A tracked robot weighing 1,640 N full is craned into a van and lashed there by four points on its vertical hull sides, 200 pieces a year. Each point has two M6 threads, 18 mm apart on a level line, in 6 mm steel plate, and the track runs 40 mm outside that plate. Slings pull almost straight up; if two go slack the other two carry everything, and a factor of two covers snatching, so one piece must take 1.64 kN through a shackle pin or hook up to 14 mm thick, in rain and road dirt.

One folded strip does the job without a weld: a 30 mm foot lies on the hull, and a 42 mm ear leans out at 45° so that a hook can get in. The ear's tip stands about 33 mm from the hull, inside the 40 mm gap to the track.

The lean costs bending. The pull bears on the hole's upper rim, up to about 25 mm out from the fold's middle, so 1.64 kN makes 41 N m. In a section 36 mm wide and 5 mm thick that is about 273 MPa. S235 would yield, so I use S355, which keeps a factor of 1.3 beyond the two for snatching.

The 16 mm hole passes the 14 mm pin and keeps 8 mm of metal to the edge, whose corners are rounded to 10 mm. The screws sit 17 mm below the line where the fold leaves the hull, so prying loads each with only about 1.3 kN. The blank is laser-cut, folded and zinc-plated.

CAD program (build123d, mm):

```python
"""Lifting eye. The hull's side is the plane z = 0: z points out from it, y up, and the origin is the fold's sharp corner."""

import math
from build123d import *

CLEAR = {3: 3.4, 4: 4.5, 5: 5.5, 6: 6.6, 8: 9, 10: 11}  # ISO 273 clearance holes


def toward(start, length, degrees):
    return start[0] + length * math.cos(math.radians(degrees)), start[1] + length * math.sin(math.radians(degrees))


def heading(start, end):
    return math.degrees(math.atan2(end[1] - start[1], end[0] - start[0]))


LIFT_EYE_W, LIFT_EYE_T, LIFT_EYE_LEGS, LIFT_EYE_LEAN, LIFT_EYE_HOLE = 36, 5, (30, 42), 45, 16
LIFT_EYE_SCREWS = [(-9, -21), (9, -21)]
CUT = Mode.SUBTRACT


def outline(corners, plane=Plane.XY):
    """A polygon. A corner is (x, y), or (x, y, radius)."""
    with BuildSketch(plane) as shape:
        Polygon(*[c[:2] for c in corners], align=None)
        for x, y, radius in [c for c in corners if len(c) == 3 and c[2]]:
            fillet(shape.vertices().sort_by_distance((x, y))[0], radius)
    return shape.sketch


def beside(line, gap, closed=False):
    """The corners of a line that runs a gap to the left of the given one."""
    corners = []
    for i, point in enumerate(line):
        before = heading(line[i - 1], point) if i or closed else heading(point, line[1])
        after = heading(point, line[(i + 1) % len(line)]) if i < len(line) - 1 or closed else before
        turn = (after - before + 180) % 360 - 180
        corners.append((*toward(point, gap / math.cos(math.radians(turn / 2)), before + turn / 2 + 90), turn))
    return corners


def folded(line, thickness, radius, plane):
    """The section of a folded sheet whose metal lies to the left of the line."""
    inner = beside(line, thickness)
    near = [(*p, turn and radius + thickness * (turn > 0)) for p, (_, _, turn) in zip(line, inner)]
    far = [(x, y, turn and radius + thickness * (turn < 0)) for x, y, turn in inner]
    return outline(near + far[::-1], plane)


foot, ear = LIFT_EYE_LEGS
with BuildPart() as eye:
    extrude(folded([(-foot, 0), (0, 0), toward((0, 0), ear, LIFT_EYE_LEAN)], LIFT_EYE_T, LIFT_EYE_T, Plane.YZ), LIFT_EYE_W / 2, both=True)
    fillet(eye.edges().filter_by(lambda e: abs(e.length - LIFT_EYE_T) < 0.01 and e.center().Y > 0), 10)
    with Locations(*LIFT_EYE_SCREWS):
        Hole(CLEAR[6] / 2)
    with Locations(Rot(LIFT_EYE_LEAN, 0, 0) * Pos(0, ear - LIFT_EYE_HOLE, 0)):
        Cylinder(LIFT_EYE_HOLE / 2, 3 * LIFT_EYE_T, mode=CUT)

result = eye.part
```
